Needed: 60,000 rear pelvis shells a year for a walking toy robot. The shell holds a gearbox and two hip axles against a front shell. X is from the middle, heights from the floor, depth backward from the joint.

- Gearbox necks: 14 mm across, height 196, ending at X ±27.9. Its tail, 10 × 3.6 mm, ends at depth 65.5, height 182. Its case is 34 mm wide, from height 167.8 to 211.4, and reaches back to depth 62.3; it rises through the shell's top between the joint and depth 18.8.
- Cranks turn on the same axis: a 16.4 mm flange out to X ±29.7, then a 13 mm hub that passes outward. They must not come out when a leg is off.
- Hip axles, height 176: a plug 16.2 mm across with a tail to depth 17.5, and a flange 1.5 mm larger all round that reaches inward to X ±27.7.
- A 21 mm chuck enters from above at depth 48, down to height 204.5.
- The torso begins at height 209.2. Its two hooks pass down through the shell's top at X ±21.5 to ±24, from the joint to depth 9, and catch under it out to X ±28.5, at height 206.7.
- The legs' inner faces are at X ±32.8.
- The front shell is clamped at X ±22.3, height 180, by 2.6 mm screws from behind. Its 4.6 mm spigots reach 1 mm past the joint there.
- A foot pushed sideways with 30 N loads a hip with 5.3 N m.

The 5.3 N m at each hip is the hard case, since a 2 mm side wall alone would flex under the axle's flange. I put a 1.6 mm rib from X 26 to 27.6, behind the flange, so the axle is held between wall and rib. A 1.2 mm web at height 186, between the axle's flange and the crank's, ties the two together. This spot still needs a load test.

The same ribs cradle the gearbox necks in 14.2 mm half-holes. The side wall's hole is also 14.2 mm, so the crank's 16.4 mm flange can't pass. A window at the rear takes the gearbox's tail and stops it from tipping.

All half-holes open at the joint, so the shell moulds in ABS without side cores. The chuck's 21.8 mm opening runs out to the joint for the same reason. Webs tie the two screw posts to the cradle ribs.

The model, in FreeCAD:

```python
"""Pelvis back.

X is from the middle, Y is the height above the floor. The shell is drawn with its depth along Z from the joint, and mirrored at the end: in the result, depth runs along -Z.
"""

import math
import FreeCAD as App
import Part
from FreeCAD import Vector

WALL = 2.0
RIB = 1.2
DRAFT = 1.0  # degrees, on walls
CORE_DRAFT = 0.6  # degrees, on ribs, bosses and bores
GAP = 0.2  # between moulded faces that pass each other
DEEP = 80  # beyond every shell
CLEAR_D = 2.9
BOSS_D = 5.0
WELL_D = 5.6
SPIGOT = 1.0
SEAT = SPIGOT + 1.6  # a shell screw's head bears this far from the parting
HIP_Z = 176
CRANK_Z = 196
DOCK_Y, DOCK_Z = 48, 204.5  # the chuck's mouth: its depth and height
PELVIS_X = 32
PELVIS_BOTTOM = 164
PELVIS_TOP = 209
RUMP_X = 21
RUMP_H = 65.5
PELVIS_SCREWS = [(-22.3, 180), (22.3, 180)]
CRADLE_X, CRADLE_THICK = 26, 1.6  # the rib that carries the gear case and backs the hip axle
HIP_WEB_Z = 186  # between the flanges of hip axle and crank, a web ties the side wall to that rib
LAY_AT = (DOCK_Y, 182)
CASE_NECK_D = 14
TAIL_X, TAIL_HIGH = 5, 3.6
CHUCK_D = 21


def slope(degrees):
    return math.tan(math.radians(degrees))


def polar(radius, degrees):
    return (radius * math.cos(math.radians(degrees)), radius * math.sin(math.radians(degrees)))


def oblong(x0, x1, y0, y1):
    return ((x0, y0), (x1, y0), (x1, y1), (x0, y1))


def inset(points, by):
    """The outline with each side moved in by that much."""
    way = math.copysign(1, sum(a[0] * b[1] - b[0] * a[1] for a, b in zip(points, (*points[1:], points[0]))))
    moved = []
    for before, here, after in zip((points[-1], *points), points, (*points[1:], points[0])):
        n, m = (Vector(a[1] - b[1], b[0] - a[0], 0).normalize() * way for a, b in ((before, here), (here, after)))
        corner = Vector(here[0], here[1], 0) + (n + m) * (by / (1 + n.dot(m)))
        moved.append((corner.x, corner.y))
    return tuple(moved)


def face_of(corners):
    return Part.Face(Part.makePolygon([*corners, corners[0]]))


def prism(points, z0, z1, draft):
    """The outline at z0, drawn to z1; it narrows by the draft, or widens by a negative one."""
    low = [Vector(x, y, z0) for x, y in points]
    high = [Vector(x, y, z1) for x, y in inset(points, abs(z1 - z0) * slope(draft))]
    sides = [(low[k - 1], low[k], high[k], high[k - 1]) for k in range(len(low))]
    return Part.Solid(Part.Shell([face_of(corners) for corners in (low, high, *sides)]))


def notch(outline, high):
    """A gap in a rim or rib, open toward the parting."""
    return prism(outline, -2, high, DRAFT)


def faceted(outline, crown, wall=0.0):
    """A half body of flat facets: the outline with draft, roofed by the planes that the crown's points (x, y, height) span."""
    a, b, c, d = (Vector(*p) for p in crown)
    drop = a.z - c.z
    roofs = [
        (a, Vector(0, 0, 1)),
        (a, Vector(drop, 0, c.x - a.x)),
        (Vector(-a.x, a.y, a.z), Vector(-drop, 0, c.x - a.x)),
        (a, Vector(0, -drop, a.y - c.y)),
        (b, Vector(0, drop, d.y - b.y)),
    ]
    body = prism(inset(outline, wall), -0.5 if wall else 0, a.z + 3, DRAFT)
    for point, normal in roofs:
        normal.normalize()
        body = body.cut(Part.makeCylinder(200, 200, point - normal * wall, normal))
    return body.Solids[0]


def column(outline, z0, z1, draft):
    """A prism with draft, which has its outline halfway up."""
    return prism(inset(outline, -(z1 - z0) / 2 * slope(draft)), z0, z1, draft)


def well_walls(spots):
    return [Part.makeCone(WELL_D / 2 + RIB, WELL_D / 2 + RIB + (DEEP + 1) * slope(CORE_DRAFT), DEEP + 1, Vector(x, y, -1)) for x, y in spots]


def wells(spots):
    """Pockets for the screws' heads, with a socket for the other half's spigot."""
    socket, clear, well = (BOSS_D - 0.2) / 2, CLEAR_D / 2, WELL_D / 2
    profile = [(0, -1), (socket + 0.3, -1), (socket + 0.3, 0), (socket, 0.3), (socket, SPIGOT), (clear, SPIGOT), (clear, SEAT), (well, SEAT), (well + DEEP * slope(CORE_DRAFT), DEEP), (0, DEEP)]
    pocket = face_of([Vector(r, 0, z) for r, z in profile]).revolve(Vector(0, 0, 0), Vector(0, 0, 1), 360)
    return [pocket.translated(Vector(x, y, 0)) for x, y in spots]


def rib(x0, x1, y0, y1, foot=-1, top=DEEP):
    """A rib in a shell's hollow, that thick at its free edge."""
    return prism(oblong(x0, x1, y0, y1), foot, top, -CORE_DRAFT)


def webs(wide, spots):
    """They tie bosses to the wall beside them, so that no slit is left between."""
    return [rib(*sorted((x, math.copysign(CRADLE_X + 0.5, x))), y - wide / 2, y + wide / 2, foot=0) for x, y in spots]


HAUNCH = (oblong(-PELVIS_X, PELVIS_X, PELVIS_BOTTOM, PELVIS_TOP), ((24, 170, 30), (24, 204, 30), (32, 164, 23), (32, 209, 23)))
RUMP = (oblong(-RUMP_X, RUMP_X, PELVIS_BOTTOM, PELVIS_TOP), ((19, 168, RUMP_H), (19, 205, RUMP_H), (21, 164, RUMP_H - 2), (21, 209, RUMP_H - 2)))
AXLE_PLUG = (*(polar(8.1, a) for a in range(105, 256, 30)), (0, -8.1), (17.5, -5.5), (17.5, 5.5), (0, 8.1))


def cradle_ribs():
    cradles = [rib(x0, x1, PELVIS_BOTTOM, CRANK_Z + 8.6) for x0, x1 in ((CRADLE_X, CRADLE_X + CRADLE_THICK), (-CRADLE_X - CRADLE_THICK, -CRADLE_X))]
    hip_webs = [rib(x0, x1, HIP_WEB_Z, HIP_WEB_Z + RIB) for x0, x1 in ((CRADLE_X, PELVIS_X), (-PELVIS_X, -CRADLE_X))]
    return cradles + hip_webs


def pelvis_gaps(waist_h):
    """For the waist's hooks, the gear case, the cranks and the hip axles."""
    top = [notch(oblong(-24.3, 24.3, PELVIS_TOP - 3.2, PELVIS_TOP + 2), 9.2), notch(oblong(-18, 18, PELVIS_TOP - 3.2, PELVIS_TOP + 2), waist_h)]
    sides, plugs = [], []
    for side in (-1, 1):
        sides.append(Part.makeCylinder((CASE_NECK_D + GAP) / 2, PELVIS_X - CRADLE_X + 3, Vector(side * (CRADLE_X - 1), CRANK_Z, 0), Vector(side, 0, 0)))
        plug = face_of([Vector(side * 29, HIP_Z + v, y) for y, v in inset(AXLE_PLUG, -0.1)])
        plugs.append(plug.extrude(Vector(side * 5, 0, 0)))
    return top + sides + plugs


tail = oblong(-TAIL_X - 0.1, TAIL_X + 0.1, LAY_AT[1] - TAIL_HIGH / 2 - 0.1, LAY_AT[1] + TAIL_HIGH / 2 + 0.1)
level = RUMP_H - WALL
window = column(tail, level - 40, level + 40, -CORE_DRAFT)  # has its outline at that level, and widens outward

r = CHUCK_D / 2 + 0.4
chuck_long = PELVIS_TOP + 1 - DOCK_Z
chuck_slot = face_of([Vector(x, DOCK_Z, z) for x, z in ((r + 0.8, -1), (r - 0.05, DOCK_Y), (-r + 0.05, DOCK_Y), (-r - 0.8, -1))])
chuck_way = [Part.makeCylinder(r, chuck_long, Vector(0, DOCK_Z, DOCK_Y), Vector(0, 1, 0)), chuck_slot.extrude(Vector(0, chuck_long, 0))]

# lines sunk into the rump
rump_core = faceted(*RUMP, wall=0.5)
lines = [column(oblong(-14, 14, z, z + 1.5), -0.2, RUMP_H + 3.5, -CORE_DRAFT).cut(rump_core) for z in (171, 175, 190, 194, 198)]

# the hollow of the skins, less the bosses and ribs that stand in it
room = faceted(*HAUNCH, wall=WALL).fuse(faceted(*RUMP, wall=WALL)).removeSplitter()
room = room.cut([*well_walls(PELVIS_SCREWS), *cradle_ribs(), *webs(6, PELVIS_SCREWS)])

pelvis = faceted(*HAUNCH).fuse(faceted(*RUMP)).removeSplitter()
pelvis = pelvis.cut(lines)
pelvis = pelvis.cut(room)
pelvis = pelvis.cut([*pelvis_gaps(19), *wells(PELVIS_SCREWS), window])
pelvis = pelvis.cut(chuck_way).removeSplitter()

result = pelvis.mirror(Vector(0, 0, 0), Vector(0, 0, 1))
Part.show(result)
```
